A bathroom drawer is open at the middle of its rear, where a drain trap stands. This part closes the rear to the left of that gap. Datum: the drawer's centreline, its rear face and the underside of its 12 mm floor board.

- Left wall: inner face 363 from the centreline; two 8 × 35 dowels at 8 forward, 36 and 132 up, going 24 mm into this part.
- Gap wall: 16 thick, centred 63 from the centreline, starting 16 forward; pilot hole for a 4 × 40 screw, 84 up.
- Floor board: holes for 4 × 40 screws from below, 130 and 280 from the centreline, 8 forward.
- Runner: a 5.8 mm pin, 9 long, enters from behind at 351 from the centreline, 20 up. It holds the drawer down against 100 N when the handle is tugged.
- Water valves reach down to 166 up; keep 10 mm clear, with a 1 mm strip on the top edge.
- Quantity: 3,000 a year, for damp rooms.

The valves set the height. From 166 mm I take 10 mm of clearance and 1 mm of edge strip, and stop at 152 mm, 3 mm inside the limit. The part stands on the floor board, so it is 140 mm high. It runs from 55 to 363 mm off the centreline, its inner end flush with the gap wall's face.

Melamine-faced MDF, 16 mm thick, fits the joints: the gap wall starts exactly at its front face. For damp rooms it must be the moisture-resistant grade, since the end at the gap stays bare and ordinary MDF would swell there. A countersunk hole lets a screw pass into that wall, with 24 mm of grip.

The runner's pin gets a 6 mm hole, 11 mm deep, in the rear face. Its 100 N bears on 5.8 × 9 mm, about 2 MPa, which the board takes without a bush.

Two pilots in the lower edge are 28.5 mm deep for the floor screws, and two 25 mm bores in the outer end take the dowels. The face is drilled on the router, the edges afterwards in a jig.

CAD program (CadQuery, mm):

```python
"""Drawer left back."""

import cadquery as cq

board = 16
cabinet_w = 800
cabinet_half = cabinet_w / 2 - board
box_screw = (4, 40)
dowel_d = 8
dowel_in_edge = 24
box_half = 363
back_top = 152
floor_t = 12
notch_half = 55
notch_x = notch_half + board / 2
back_dowel_zs = (36, 132)
notch_screw_z = 84
back_screw_xs = (130, 280)
runner_inset = 33
runner_x = cabinet_half - runner_inset
hook_pin_d = 6
hook_pin_z = 20

screw_d, screw_length = box_screw

panel = (
    cq.Workplane("XY")
    .box(box_half - notch_half, board, back_top - floor_t, centered=False)
    .translate((-box_half, -board, floor_t))
)

# Dowel holes in the left end
panel = (
    panel.copyWorkplane(cq.Workplane("ZY", origin=(-box_half, -board / 2, 0)))
    .pushPoints([(z, 0) for z in back_dowel_zs])
    .hole(dowel_d, dowel_in_edge + 1)
)

# Hook pin hole and countersunk screw hole in the rear face
panel = (
    panel.copyWorkplane(cq.Workplane("ZX"))
    .pushPoints([(hook_pin_z, -runner_x)])
    .hole(hook_pin_d, 11)
)
panel = (
    panel.copyWorkplane(cq.Workplane("ZX"))
    .pushPoints([(notch_screw_z, -notch_x)])
    .cskHole(screw_d + 0.5, 2 * screw_d, 90)
)

# Pilot holes for the screws that first pass through the floor
panel = (
    panel.copyWorkplane(cq.Workplane("YX", origin=(0, -board / 2, floor_t)))
    .pushPoints([(0, -x) for x in back_screw_xs])
    .hole(round(0.7 * screw_d, 1), screw_length - floor_t + 0.5)
)

result = panel
```
